- Closes either end of an upright air tank. One design serves top and bottom; 1,000 a year.
- Butts a square-ended shell, 1,066.8 mm outside, 7.94 mm wall. The joint is welded from outside only, over a backing strip.
- Pressure 10.3 bar, 15.5 bar on test: 890 kN working load. Design stress 138 MPa, joint efficiency 0.7, 1.5 mm to spare for rust.
- At the centre, a coupling of 35 mm outside diameter is welded in. On the lower head it is the drain, so no water may stand round it.
- The lower head stands on a skirt of 762 mm outside diameter, carrying 30 kN.
- The top head carries two lifting lugs 328 mm from the axis, 8.5 kN each.

I want the shell's own 7.94 mm P355 plate here. A shallow head, with its crown radius equal to the bore and a 6% knuckle, would need about 9.9 mm. A 2:1 head needs 1.03 × 1,051 / (2 × 138 × 0.7) = 5.6 mm.

The 2:1 shape is made of two arcs, a 951 mm crown and a 182 mm knuckle, with a 38.1 mm straight flange. A disc is dished and spun to it, which suits this gentle knuckle. The crown reaches 429 mm from the axis, so skirt and lifting lugs both stand on it and not on the knuckle.

The rim is turned to a 60 degree bevel, 6.35 mm deep. The 1.6 mm land left is thin enough to melt through into the backing.

The centre hole is 35.4 mm, with a 90 degree groove on the inside. Weld fills that flush, so water runs straight into the drain.

The part in OpenSCAD (millimetres):

```openscad
// Head. Its rim is at z = 0, and the dish hangs below.

$fn = 360;
ARC_STEPS = 32;  // per arc of the profile
eps = 1;

IN = 25.4;
TANK_R = 21 * IN;
WALL = 7.94;  // 5/16 in plate
HEAD_FLANGE = 1.5 * IN;
// girth seams: the arc melts through the bevelled head's 1.6 land into the backing; no bead is drawn
VEE_DEPTH = 6.35;
VEE_ANGLE = 60;
SNUG = 0.2;  // between faces that are tacked together
SMALL_D = 35;  // 3/4 NPT coupling

// Large radius, small radius and the large arc's half angle of the oval that stands for an ellipse.
function two_arcs(a, b) =
    let (c = norm([a, b]))
    [c * (c + a - b) / (2 * b), c * (c - a + b) / (2 * a), atan2(b, a)];

BORE_R = TANK_R - WALL;
DISH = BORE_R / 2;  // 2:1 head
ARCS = two_arcs(BORE_R, DISH);
CROWN_R = ARCS[0];
KNUCKLE_R = ARCS[1];
CROWN_ANGLE = ARCS[2];
CROWN_Z = CROWN_R - DISH - HEAD_FLANGE;  // the crown's centre, from the head's rim
HEAD_H = HEAD_FLANGE + DISH + WALL;
VEE_W = VEE_DEPTH * tan(VEE_ANGLE);
POLE_R = SMALL_D / 2 + SNUG;

function arc(centre, r, start, sweep, first = 0) =
    [for (i = [first:ARC_STEPS])
        let (t = start + sweep * i / ARC_STEPS)
        centre + r * [cos(t), sin(t)]];

// The head's inner face from pole to flange, grown outward.
function head_line(grow) = concat(
    arc([0, CROWN_Z], CROWN_R + grow, -90, CROWN_ANGLE),
    arc([BORE_R - KNUCKLE_R, -HEAD_FLANGE], KNUCKLE_R + grow,
        CROWN_ANGLE - 90, 90 - CROWN_ANGLE, first = 1)
);

module head_profile() {
    outer = head_line(WALL);
    polygon(concat(
        head_line(0),
        [[BORE_R, 0], [TANK_R - VEE_DEPTH, 0], [TANK_R, -VEE_W]],
        [for (i = [len(outer) - 1:-1:0]) outer[i]]
    ));
}

// the coupling's weld fills this groove flush from inside, and leaves no crevice
module pole_hole_profile() {
    top = WALL - HEAD_H + 1;
    sink = VEE_DEPTH + 1;
    polygon([
        [-eps, top],
        [POLE_R + sink, top],
        [POLE_R, top - sink],
        [POLE_R, -HEAD_H - eps],
        [-eps, -HEAD_H - eps]
    ]);
}

module head() {
    rotate_extrude()
        difference() {
            head_profile();
            pole_hole_profile();
        }
}

head();
```
